In a touch-feedback unit worn on the upper arm, a gear motor pushes a slider against the skin. Design the crank between them. Heights are from the motor's front face.

1. Shaft: 3 mm, 5 mm long, with a flat 1 mm from its axis between heights 1.3 and 5.
2. The crank drives the slider by a 2 × 6 mm steel dowel. The slider's slot lies between heights 5.2 and 7.2.
3. Stroke 10 mm in 130° of turn, ending 25° short of both dead centres.
4. Torque 0.05 N m, 0.1 at peak, in both directions.
5. Room: walls and ceiling stand 7.5 mm from the shaft axis. Lips beside the shaft rise to 0.9.
6. The crank must go onto the shaft without force. Twelve a year.

The stroke settles the throw: 10 / (2 × cos 25°) = 5.5 mm. At 0.05 N m the dowel then pushes with 9 N at mid-stroke. At both ends its lever is only 5.5 × sin 25° = 2.3 mm, and it pushes with 21.5 N, or 43 N at peak torque. That load acts 1.4 mm above the brass and bends the 2 mm dowel with 77 MPa, which steel takes easily.

I turn a plain disc in C360 brass, which cuts cleanly and takes a small thread. At 14.4 mm diameter it clears the walls by 0.3 mm and leaves 0.7 mm of metal outside the dowel's hole. It lies between heights 1.0 and 4.8, so it passes 0.1 mm over the lips and 0.4 mm under the slider. The dowel is pressed into a 1.98 mm hole; 3.6 mm of it sits in brass and 2.4 mm stands out into the slot.

The bore is 3.02 mm, a sliding fit, so the crank goes on by hand. An M2 set screw opposite the dowel bears on the shaft's flat at height 2.9 and passes the torque.

The part in CadQuery (millimetres):

```python
"""Touch crank."""

import cadquery as cq

PRESS = 0.02
LEAD_IN = 0.3
SHAFT_HOLE = 3.02  # slides on the motor's 3 mm shaft
CRANK_SET_SCREW = 2.9
TOUCH_THROW = 5.5
LINK_PIN_D = 2

CRANK_PROFILE = [(SHAFT_HOLE / 2, 1.3), (SHAFT_HOLE / 2 + LEAD_IN, 1), (7, 1), (7.2, 1.2), (7.2, 4.6), (7, 4.8), (SHAFT_HOLE / 2, 4.8)]

link_pin_hole = cq.Workplane("XY").center(TOUCH_THROW, 0).circle((LINK_PIN_D - PRESS) / 2).extrude(6)
set_screw_hole = cq.Workplane("YZ", origin=(0, 0, CRANK_SET_SCREW)).circle(2 / 2).extrude(-8)

crank = (
    cq.Workplane("XZ")
    .polyline(CRANK_PROFILE)
    .close()
    .revolve(360, (0, 0, 0), (0, 1, 0))
    .cut(link_pin_hole)
    .cut(set_screw_hole)
)

result = crank
```
